A sealed vacuum capacitor, built at 3,000 a year, needs a lower side wall that joins its copper base terminal to its ceramic insulator and stays leak-tight below 1e-6 mbar. Measured from the base's shoulder, the wall sits on a ring face between 38 and 45 mm diameter, round a 37.94 mm spigot, and ends 30 mm higher, square to the axis, on a soft copper braze ring of 57 mm bore and 61 mm outside diameter; a 53 mm shield can at the same potential stands inside with its underside 2 mm above the shoulder, and nothing may pass 70 mm diameter. Air presses from outside, a push on the motor, with both terminals mounted, can put 5.7 N·m through the base seat, and the part passes a brazing furnace at about 800 °C before working at up to 100 °C.

The wall must be vacuum-tight and join two brazed neighbours squarely. I deep-draw it from OFHC copper, which leaves no seam to leak and expands with the copper base. The wall is 1.5 mm throughout, which leaves 0.5 mm under the shield can; a 3 mm floor would not fit.

An outside diameter of 60 mm brings the bore to 57 mm, flush with the braze ring. The 38 mm hole is pierced after drawing, so drawing cannot distort it, and leaves 0.06 mm on the diameter for filler. The bottom corner has a 3.6 mm outside radius so that the copper draws without tearing. Both ends are lapped parallel, because they set the squareness of everything above.

The floor outside the base is weakest: 5,700 / (π × 22.5²) = 3.6 N/mm over a 6 mm span gives about 29 MPa, and air pressure adds to it. The furnace leaves the copper soft, so this is to be tested.

The part in FreeCAD (millimetres):

```python
"""Lower cup."""

import FreeCAD as App
import Part
from FreeCAD import Vector

WALL = 1.5
TABLE_D = 38
CUP_D, LOWER_H, LOWER_R = 60, 30, 3.6


def rod(d, z0, z1):
    """A cylinder on the axis, from z0 up to z1."""
    return Part.makeCylinder(d / 2, z1 - z0, Vector(0, 0, z0))


def rims(body, *places):
    """The round edges at these (diameter, height)."""
    circles = [e for e in body.Edges if isinstance(e.Curve, Part.Circle)]
    return [e for e in circles for d, z in places if abs(2 * e.Curve.Radius - d) < 0.1 and (e.Curve.Center - Vector(0, 0, z)).Length < 0.01]


def lower_form(inset):
    """The lower cup's outside as a solid, or its inside at an inset of one wall."""
    form = rod(CUP_D - 2 * inset, inset, LOWER_H)
    return form.makeFillet(LOWER_R - inset, rims(form, (CUP_D - 2 * inset, inset)))


cup = lower_form(0).cut(lower_form(WALL))
cup = cup.cut(rod(TABLE_D, -WALL, LOWER_H))

result = cup.removeSplitter()
Part.show(result)
```
